A toy robot's chest cover, in a second colour, also carries its record button, microphone and main board. Datum: floor under the axle's middle; y back, z up, mm.

- Body recess, 1.7 deep: bottom z 13.9; half-width 25.5 at z 35, 29.3 at z 49.3, 33.2 at z 56; over the shoulders to y −11.9. Screws of 2.2 come from behind at x, z (±12, 60) from y −15.5 and (±15.5, 22.5) from y −24.5, 6.4 long. Round each, the body has a cup for a boss, 4.9 across at that y and slightly wider forwards.
- Button, z 43.2: 20.4 circle with a 9.4 lobe centred 8.3 higher. It slides along y, and a spring presses its flange forward to y −25.5. Room behind the skin: 24.4 across, plus a centre strip 14.5 wide.
- Board: front face y −19, screws at (±16.5, 38.2), where the body has holes of 5.4 for posts to pass; carries the button's switch.
- Soft microphone sleeve, 8.3 by 4.7, front at y −32.4, z 21.3.
- Lamp lens, 5 across, z 62.8, flange at y −21.6.
- 100,000 a year.

Everything that meets this cover does so along y, so it is one ABS injection moulding, pulled forwards, with all its fittings on the inside.

The skin is 1.6 mm thick and lies in the 1.7 mm recess with a joint of 0.12 mm all round.

The button's switching point depends on the distance from its flange stop to the switch. I put both the collar and the board's two posts on this piece, so that distance, 6.5 mm from y −25.5 to the board at −19, comes from one moulding and not from a stack. The collar follows the button's outline with 0.2 mm of play and is about 1.2 mm thick at its rim, which fits the room behind the skin.

The microphone's pocket is 8 mm across at its front and so squeezes the 8.3 mm sleeve. Sound enters through a slot of 4.4 by 1.4 mm in a shallow dish. The lens drops into its own short tube from behind. Screw bosses are 4.6 mm across with 1.78 mm pilots.

CAD program (build123d, mm):

```python
"""Chest panel."""

import math
from bisect import bisect
from functools import cache
from itertools import accumulate
from build123d import *

WALL = 2  # head and body shells
THIN = 1.6  # covers, cases and inner walls
RIB = 1.2
DRAFT, LEAN = 1, 0.75  # degrees, on shells, and on ribs, bosses and bores
SLOPE = math.tan(math.radians(DRAFT))
MESH = 2.4  # how far a sculpted skin reaches past the parting
PILOT_L = 7.4
PILOT = 1.78
CLEAR = 2.4
BOSS = 4.6
AXLE_Z = 26.5
BOTTOM_Z, SHOULDER_Z = 2.8, 69.5
TORSO_Z = (3, 25, 48, 70)  # heights of the rows below
TORSO_HALF = (40.5, 35.3, 31.2, 28.8)
TORSO_FRONT = (35, 35, 31, 23)
TORSO_BACK = (43, 43.5, 40.5, 33)
FULL_FRONT, FULL_BACK = (3, 2.8, 2.4, 2.1), 3  # 2 is an ellipse, more is squarer
SKIRT_EDGE, SHOULDER_EDGE = 10, 12  # reach of the roundings
DRUM_R, DRUM_X, DRUM_CROWN = 22.9, 36, 36  # a barrel: its radius, where that lies, and the radius of its crown
DRUM_END = 41.7
DRUM_BLEND = (5, 12)  # into the torso, below and above
PANEL_EDGE = [(0, 14), (10.5, 14.7), (17.3, 16.3), (21.8, 19.1), (24.1, 23.8), (24.9, 28.4), (25.4, 35), (26.5, 41.2), (29.2, 49.3), (33, 56)]
PANEL_Y = -12  # where it ends on the shoulders
PANEL_SCREWS = [(12, 60, -15.5), (15.5, 22.5, -24.5)]  # x, z, and y of the boss's end
BUTTON_Z, BUTTON_R, LOBE_R, LOBE_UP, LOBE_BLEND = 43.2, 10.2, 4.7, 8.3, 4
COLLAR_Y = -25.5
BUTTON_PLAY = 0.2
DOT_Z, DOT_D, DOT_SEAT = 62.8, 5, -21.6
MIC_Z, SLOT, DISH = 21.3, (4.4, 1.4), (8.4, 3.4)
MIC_SEAT = -32.4
BOOT_D = 8
BOOT_L = 4.7
HEAD_Z = 100
HEAD_R = 37
CHIN_Z = 69.7
CHIN_EDGE = 6
FIN = ((43.7, 103.6), (4, 10, 10.7), 8)  # centre x and z, half sizes, lean
CHEEK = ((28.7, 97.9), (11.3, 16, 15.3), 42)
FIN_BLEND, CHEEK_BLEND = 17, 14
FACE_AT, FACE_TILT, RIM_R, RIM_FLARE = (0, -23.5, 105.9), 18, 30.3, 10
GRILLE_R = 17
MAIN_Y = -19  # its front; its origin lies behind the button
MAIN_SCREWS = [(-16.5, -5), (16.5, -5)]
FACE_PLANE = Plane(FACE_AT, x_dir=(1, 0, 0), z_dir=(0, -math.cos(math.radians(FACE_TILT)), math.sin(math.radians(FACE_TILT))))
GRILLE_Y = math.sqrt(HEAD_R ** 2 - GRILLE_R ** 2) - 0.6


def blend(a, b, reach):
    """Two forms joined by a fillet."""
    return min(a, b) - reach * max(1 - abs(a - b) / reach, 0) ** 3 / 6


def trim(a, b, reach):
    """What two forms share, with a rounded edge."""
    return -blend(-a, -b, reach)


def row(sizes, z):
    """A size of the torso at any height, on the smooth curve through its rows."""
    return sum(size * math.prod((z - b) / (a - b) for b in TORSO_Z if b != a) for a, size in zip(TORSO_Z, sizes))


def egg(x, y, z, centre, half, lean):
    sin, cos = math.sin(math.radians(lean)), math.cos(math.radians(lean))
    x, z = x - centre[0], z - centre[1]
    parts = [p / h for p, h in zip((x * cos + z * sin, y, z * cos - x * sin), half)]
    size = math.hypot(*parts)
    return size * (size - 1) / math.hypot(*(p / h for p, h in zip(parts, half)))


def head_form(x, y, z):
    """A ball with a flat chin, from which a cheek sweeps out into each ear fin."""
    ear = blend(egg(x, y, z, *FIN), egg(x, y, z, *CHEEK), FIN_BLEND)
    return trim(blend(math.hypot(x, y, z - HEAD_Z) - HEAD_R, ear, CHEEK_BLEND), CHIN_Z - z, CHIN_EDGE) + abs(y) * SLOPE


def body_form(x, y, z):
    """A bell with a flat top and bottom, which blends into a drum towards each wheel."""
    level = min(max(z, -5), 78)
    half, deep = row(TORSO_HALF, level), row(TORSO_BACK if y > 0 else TORSO_FRONT, level)
    full = FULL_BACK if y > 0 else row(FULL_FRONT, level)
    size = ((x / half) ** full + (abs(y) / deep) ** full) ** (1 / full) + 1e-9
    torso = (size - 1) * (math.hypot(x, y) / size if size > 0.5 else half) + SLOPE * abs(y) * max(1 - abs(y) / deep, 0)
    lean = abs(y) * SLOPE
    torso = trim(trim(torso, BOTTOM_Z - z + lean, SKIRT_EDGE), z - SHOULDER_Z + lean, SHOULDER_EDGE)
    drum = math.hypot(y, z - AXLE_Z) - DRUM_R + (x - DRUM_X) ** 2 / (2 * DRUM_CROWN) + lean / 2
    return blend(torso, drum, DRUM_BLEND[0] + (DRUM_BLEND[1] - DRUM_BLEND[0]) * ramp((z - BOTTOM_Z) / 35))


def ramp(t):
    t = min(max(t, 0), 1)
    return t * t * (3 - 2 * t)


def meet(form, start, way):
    """Where a line from inside a form comes out of it."""
    step, near, far = 1 / math.hypot(*way), 0, 64
    for _ in range(19):
        middle = (near + far) / 2
        point = [s + w * step * middle for s, w in zip(start, way)]
        near, far = (middle, far) if form(*point) < 0 else (near, middle)
    return Vector(point)


def stations(curve, count, fine):
    """Values from 0 to 1 that divide a curve into equal lengths."""
    points = [curve(k / fine) for k in range(fine + 1)]
    run = [0, *accumulate((b - a).length for a, b in zip(points, points[1:]))]
    spots = [(bisect(run, s := run[-1] * k / count) - 1, s) for k in range(1, count)]
    return [0, *((i + (s - run[i]) / (run[i + 1] - run[i])) / fine for i, s in spots), 1]


def meridian(form, start, first, last, count):
    """Evenly spaced points on a form from first to last, as seen from start."""
    a, b = tuple((first - start).normalized()), tuple((last - start).normalized())
    curve = lambda t: meet(form, tuple(start), [p + (q - p) * t for p, q in zip(a, b)])
    return [curve(t) for t in stations(curve, count, 2 * count)]


def mirrored(point):
    return Vector(-point.X, point.Y, point.Z)


@cache
def head_net(side):
    """Closed sections of the front (-1) or rear (1) of the head, from just past the parting to the visor's rim or the grille."""
    start = lambda t: Vector(30 * math.sin(math.pi * t), 0, HEAD_Z - 6)
    outline = lambda t: meet(head_form, tuple(start(t)), (math.sin(math.pi * t), 0, math.cos(math.pi * t)))
    lines, count = [], 56
    for k, t in enumerate(stations(outline, count, 400)):
        sin, cos = math.sin(math.pi * k / count), math.cos(math.pi * k / count)
        end = FACE_PLANE.from_local_coords((RIM_R * sin, RIM_R * cos, 0)) if side < 0 else Vector(GRILLE_R * sin, GRILLE_Y, HEAD_Z + GRILLE_R * cos)
        line = meridian(head_form, start(t), outline(t), end, 16 if side < 0 else 18)
        line = [p + (end - line[-1]) * max(1 - (p - line[-1]).length / RIM_FLARE, 0) ** 3 for p in line]
        lines.append([line[0] + Vector(sin * SLOPE, -side, cos * SLOPE) * MESH, *line])
    lines += [[mirrored(p) for p in line] for line in lines[-2:0:-1]]
    return list(zip(*lines))


@cache
def body_net(side):
    """Open sections of the front (-1) or rear (1) of the body, from drum to drum; each begins and ends just past the parting."""
    start, out = Vector(0, 0, AXLE_Z), DRUM_END + WALL
    way = lambda t: Vector(0, side * math.sin(math.pi * t), math.cos(math.pi * t))
    profile = lambda t: meet(body_form, tuple(start), tuple(way(t)))
    lines = []
    for t in stations(profile, 52, 200):
        end = meet(body_form, (out, 0, AXLE_Z), tuple(way(t)))
        line = meridian(body_form, start, profile(t), end, 26)
        lines.append([*map(mirrored, line[:0:-1]), *line])
    past = lambda line, up: [p + Vector(0, -side, up * SLOPE) * MESH for p in line]
    return list(zip(past(lines[0], 1), *lines, past(lines[-1], -1)))


@cache
def inner_net(net_of, side, wall):
    """The same sections a wall further in; wall is a size, or gives one for each place."""
    net, closed, rings = net_of(side), net_of is head_net, []
    count, centre = len(net[0]), Vector(0, 0, HEAD_Z if closed else AXLE_Z)
    for j, ring in enumerate(net):
        rings.append([])
        for k, p in enumerate(ring):
            along = ring[(k + 1) % count] - ring[k - 1] if closed else ring[min(k + 1, count - 1)] - ring[max(k - 1, 0)]
            normal = along.cross(net[min(j + 1, len(net) - 1)][k] - net[max(j - 1, 0)][k]).normalized()
            if j == k == 0:
                inward = -math.copysign(1, normal.dot(p - centre))
            rings[-1].append(p + normal * inward * (wall(p) if callable(wall) else wall))
    ends = (Vector(0, 1, 0), FACE_PLANE.z_dir if side < 0 else Vector(0, 1, 0)) if closed else (Vector(1, 0, 0),) * 2
    for j, normal in zip((0, -1), ends):
        level = sum(p.dot(normal) for p in rings[j]) / count
        rings[j] = [p + normal * (level - p.dot(normal)) for p in rings[j]]
    return rings


def spline(points, closed=False):
    return Edge.make_spline(list(points), periodic=closed, parameters=list(range(len(points) + closed)))


@cache
def skin(net_of, side, wall=0):
    """The solid inside the skin of one shell, or the room a wall further in. It reaches just past the parting."""
    rings = inner_net(net_of, side, wall)
    if net_of is head_net:
        return Solid.make_loft([Wire([spline(ring, True)]) for ring in rings])
    flat = lambda p: Vector(p.X, -side * MESH, p.Z)
    rings = [[flat(ring[0]), *ring[1:-1], flat(ring[-1])] for ring in rings]
    return Solid.make_loft([Wire([spline(ring), Edge.make_line(ring[-1], ring[0])]) for ring in rings])


def both(places):
    return [(s * x, *rest) for x, *rest in places for s in (1, -1)]


def peg(start, end, d, draft=LEAN):
    """A round boss or hole, d across at start, that widens towards end."""
    way = Vector(end) - Vector(start)
    grow = way.length * math.tan(math.radians(draft))
    return Solid.make_cone(d / 2, d / 2 + grow, way.length, Plane(start, z_dir=way)) if draft else Solid.make_cylinder(d / 2, way.length, Plane(start, z_dir=way))


def peg_y(x, z, y0, y1, d, draft=LEAN):
    return peg((x, y0, z), (x, y1, z), d, draft)


def pilot(start, end):
    """A cored hole for a tapping screw, with a lead-in."""
    way = (Vector(end) - Vector(start)).normalized()
    return peg(start, end, PILOT, -LEAN).fuse(Solid.make_cone(CLEAR / 2 + 0.1, PILOT / 2 - 0.1, 0.55, Plane(Vector(start) - way * 0.1, z_dir=way)))


def panel_region(grow=0.0):
    """The shield that the chest panel fills, grown by the joint round it."""
    half = [(x * (1 + grow / PANEL_EDGE[6][0]), z - grow * (z < PANEL_EDGE[4][1])) for x, z in PANEL_EDGE]
    edge = [(-x, z) for x, z in half[:0:-1]] + half
    with BuildSketch(Plane.XZ.offset(-PANEL_Y - grow)) as shield:
        with BuildLine():
            Spline(*edge)
            Polyline(edge[-1], (edge[-1][0], SHOULDER_Z + 5), (edge[0][0], SHOULDER_Z + 5), edge[0])
        make_face()
    return Solid.extrude(shield.sketch.face(), (0, -30, 0))


def drop_outline(grow, y):
    """The button's outline, grown by grow: a circle with a lobe on top, and a fillet to each side of it."""
    far, near = BUTTON_R + LOBE_BLEND, LOBE_R + LOBE_BLEND
    up = (far ** 2 - near ** 2 + LOBE_UP ** 2) / (2 * LOBE_UP)
    centre, lobe, hollow = Vector(0, y, BUTTON_Z), Vector(0, y, BUTTON_Z + LOBE_UP), Vector(math.sqrt(far ** 2 - up ** 2), y, BUTTON_Z + up)
    a, b, c = (hollow + (p - hollow).normalized() * (LOBE_BLEND - grow) for p in (centre, (centre + lobe) / 2, lobe))
    arcs = [(mirrored(a), centre - Vector(0, 0, BUTTON_R + grow), a), (a, b, c), (c, lobe + Vector(0, 0, LOBE_R + grow), mirrored(c)), map(mirrored, (c, b, a))]
    return Wire([Edge.make_three_point_arc(*arc) for arc in arcs])


def drop(grow, y0, y1, draft=LEAN):
    """That outline from y0, widening towards y1."""
    if not draft:
        return Solid.extrude(Face(drop_outline(grow, y0)), (0, y1 - y0, 0))
    return Solid.make_loft([drop_outline(grow, y0), drop_outline(grow + abs(y1 - y0) * math.tan(math.radians(draft)), y1)], ruled=True)


@cache
def make_chest_panel():
    fittings = [peg_y(x, z, y, -40, BOSS) for x, z, y in both(PANEL_SCREWS)]
    fittings += [peg_y(x, BUTTON_Z + z, MAIN_Y, -40, BOSS) for x, z in MAIN_SCREWS]
    fittings += [drop(BUTTON_PLAY + RIB + 0.3, -40, COLLAR_Y, -LEAN), peg_y(0, MIC_Z, MIC_SEAT + BOOT_L, -40, BOOT_D + 2 * RIB)]
    fittings.append(peg_y(0, DOT_Z, DOT_SEAT, -40, DOT_D + 1.8))
    with BuildPart() as panel:
        add(skin(body_net, -1) & panel_region())
        add(skin(body_net, -1, THIN).cut(*fittings), mode=Mode.SUBTRACT)
        add([drop(BUTTON_PLAY, -36, COLLAR_Y + 1), peg_y(0, DOT_Z, -30, DOT_SEAT + 1, DOT_D), peg_y(0, MIC_Z, MIC_SEAT, MIC_SEAT + BOOT_L + 1, BOOT_D)], mode=Mode.SUBTRACT)
        front = -row(TORSO_FRONT, MIC_Z)
        with BuildSketch(Plane.XZ.offset(-front + 0.2)), Locations((0, MIC_Z)):  # dish round the microphone slot
            SlotOverall(DISH[0] + 0.4, DISH[1] + 0.4)
        with BuildSketch(Plane.XZ.offset(-front - 1)), Locations((0, MIC_Z)):
            SlotOverall(SLOT[0] + 1, SLOT[1] + 0.4)
        loft(ruled=True, mode=Mode.SUBTRACT)
        with BuildSketch(Plane.XZ.offset(-front)), Locations((0, MIC_Z)):
            SlotOverall(*SLOT)
        extrude(amount=-4, mode=Mode.SUBTRACT)
        add([pilot((x, y, z), (x, y - PILOT_L, z)) for x, z, y in both(PANEL_SCREWS)], mode=Mode.SUBTRACT)
        add([pilot((x, MAIN_Y, BUTTON_Z + z), (x, MAIN_Y - 10, BUTTON_Z + z)) for x, z in MAIN_SCREWS], mode=Mode.SUBTRACT)
    return panel.part


result = make_chest_panel()
```
